- Outer skin of a syringe pump's front panel: nurses press 21 keys and see 9 lamps through it.
- Datum: panel centre, x right, t up the slope, mm; convex, radius 180.
- Recess: 0.25 larger all round than this outline: 205 wide at t -34.5, 200 at t 31.5, less the corner beyond (30,31.5), (59,26.5), (100.5,18). A circuit film lies 0.2 below the panel's surface.
- Window 134x41 about (-8.5,-2.5), also 0.2 below; the display needs 130x37 clear.
- Domes on the circuit, 6 across, 0.57 high, 3 N: t 22.5 at x -87.5, -12 (bolus), 8 (start), 28 (stop); (-87.5,-26); t -27.5 at x -55.3, -24.1, 7.1, 38.3, 63.5, 80.7, 94.4; t -15.2, -2.9, 9.4 at x 67, 80.7, 94.4.
- LEDs, 2.6 across, 0.4 high: (-90.5,11), (-84,11), (-84,-9.5), (-84,-16); t 22.5 at x -65, -51, -44, -37, 47.5.
- IPX3; wiped daily with ethanol or bleach. 10,000 a year.

No key passes through this skin: each is a raised area of one film, so splashes find no gap round it. PET withstands daily wiping with ethanol, and at 0.2 mm it gives way under a finger and lets the dome be felt. The film is formed over a tool, then die-cut to its outline.

- **Keys:** raised 0.6 mm. Their underside stands 0.6 mm above the circuit, which leaves 0.03 mm over a 0.57 mm dome: the dome isn't preloaded, and a press acts at once.
- **Lamps:** blisters 3.6 mm across, raised as much as the keys, clear the LEDs by 0.2 mm above and 0.3 mm around.
- **Window:** the only opening is 130 x 37 mm. The film laps 2 mm over the window's edge all round and is bonded there, which covers the joint between window and case. Above the window, the hollows under bolus, start and stop reach over that edge and leave a bond 1.4 mm wide.

The film's face lies flush with the panel, so a cloth doesn't catch its edge. Start is a rounded rectangle and stop an octagon.

The model, in CadQuery:

```python
"""Keypad. x is to the right and y is t; z = 0 lies 4.65 mm behind the panel's surface at its centre."""

from math import cos, pi, radians, sqrt, tan
import cadquery as cq

HALF_W = 110
HALF_D = 68
SEAM_Z = 21
V_Y, V_Z, V_SLOPE = -12, 82.5, 30  # the V-shaped trough for the syringe, on top of the case behind this panel
RIDGE_Z = 93
RIDGE_Y = V_Y - (RIDGE_Z - V_Z) / tan(radians(V_SLOPE))
FACE_R = 180
CHORD = cq.Vector(0, RIDGE_Y + HALF_D, RIDGE_Z - SEAM_Z)
FACE_AXIS = -sqrt(FACE_R**2 - CHORD.Length**2 / 4)
OVERLAY_T = 0.2
EMBOSS = 0.6
PAD_HALF, PAD_TAPER, PAD_LOW, PAD_TOP = 102.5, 2.5, -34.5, 31.5
WINDOW_AT = (-8.5, -2.5)
WINDOW = (130, 37)
TOP_ROW, LOW_ROW, LEFT_COLUMN = 22.5, -27.5, -87.5
ROUND_KEYS = [(LEFT_COLUMN, TOP_ROW), (LEFT_COLUMN, -26)]
SOFT_KEYS = [(WINDOW_AT[0] + 31.2 * (i - 1.5), LOW_ROW) for i in range(4)] + [(63.5, LOW_ROW)]
BOLUS_KEY, START_KEY, STOP_KEY = [(-12 + 20 * i, TOP_ROW) for i in range(3)]
DIGIT_KEYS = [(67 + 13.7 * i, LOW_ROW + 12.3 * j) for j in range(4) for i in range(3) if i or j]
LAMPS = [(-90.5, 11), (-84, 11), (-84, -9.5), (-84, -16), *[(x, TOP_ROW) for x in (-65, -51, -44, -37, 47.5)]]
LAMP_D = 3.6


def panel(prism, high, low):
    """What lies within the prism between two heights over the panel's curved face."""
    return (
        cq.Workplane("YZ", origin=(-HALF_W, 0, FACE_AXIS))
        .circle(FACE_R + high)
        .circle(FACE_R + low)
        .extrude(2 * HALF_W)
        .intersect(prism)
    )


def pad_edge(t):
    return PAD_HALF - PAD_TAPER * (t - PAD_LOW) / (PAD_TOP - PAD_LOW)


def rounded_block(at, width, depth):
    return cq.Workplane("XY", origin=(*at, 0)).box(width, depth, 30).edges("|Z").fillet(1.5)


def keypad_outline():
    return (
        cq.Workplane("XY", origin=(0, 0, -15))
        .moveTo(-pad_edge(PAD_TOP), PAD_TOP)
        .lineTo(30, PAD_TOP)
        .tangentArcPoint((59, 26.5), relative=False)
        .tangentArcPoint((pad_edge(18), 18), relative=False)
        .lineTo(PAD_HALF, PAD_LOW)
        .lineTo(-PAD_HALF, PAD_LOW)
        .close()
        .extrude(30)
        .edges("|Z")
        .filter(lambda e: abs(e.Center().x) > 90)
        .fillet(1.5)
    )


def key_shapes(inset):
    keys = (
        cq.Workplane("XY", origin=(0, 0, -15))
        .pushPoints(ROUND_KEYS)
        .circle(6.4 - inset)
        .pushPoints(SOFT_KEYS)
        .ellipse(8.2 - inset, 4.1 - inset)
        .pushPoints(DIGIT_KEYS)
        .ellipse(6.1 - inset, 4.8 - inset, rotation_angle=38)
        .pushPoints(LAMPS)  # blisters, left clear by the print
        .circle(LAMP_D / 2 - inset)
        .extrude(30)
    )
    stop = (
        cq.Workplane("XY", origin=(*STOP_KEY, -15))
        .polygon(8, 2 * (5.3 - inset) / cos(pi / 8))
        .extrude(30)
        .rotate((*STOP_KEY, 0), (*STOP_KEY, 1), 22.5)
    )
    return (
        keys.union(rounded_block(BOLUS_KEY, 12.5 - 2 * inset, 10.5 - 2 * inset))
        .union(rounded_block(START_KEY, 11 - 2 * inset, 10.5 - 2 * inset))
        .union(stop)
    )


def make_keypad():
    return (
        panel(keypad_outline(), 0, -OVERLAY_T)
        .union(panel(key_shapes(0), EMBOSS, -OVERLAY_T / 2))
        .cut(panel(key_shapes(OVERLAY_T), EMBOSS - OVERLAY_T, -1))
        .cut(rounded_block(WINDOW_AT, *WINDOW))
    )


result = make_keypad()
```
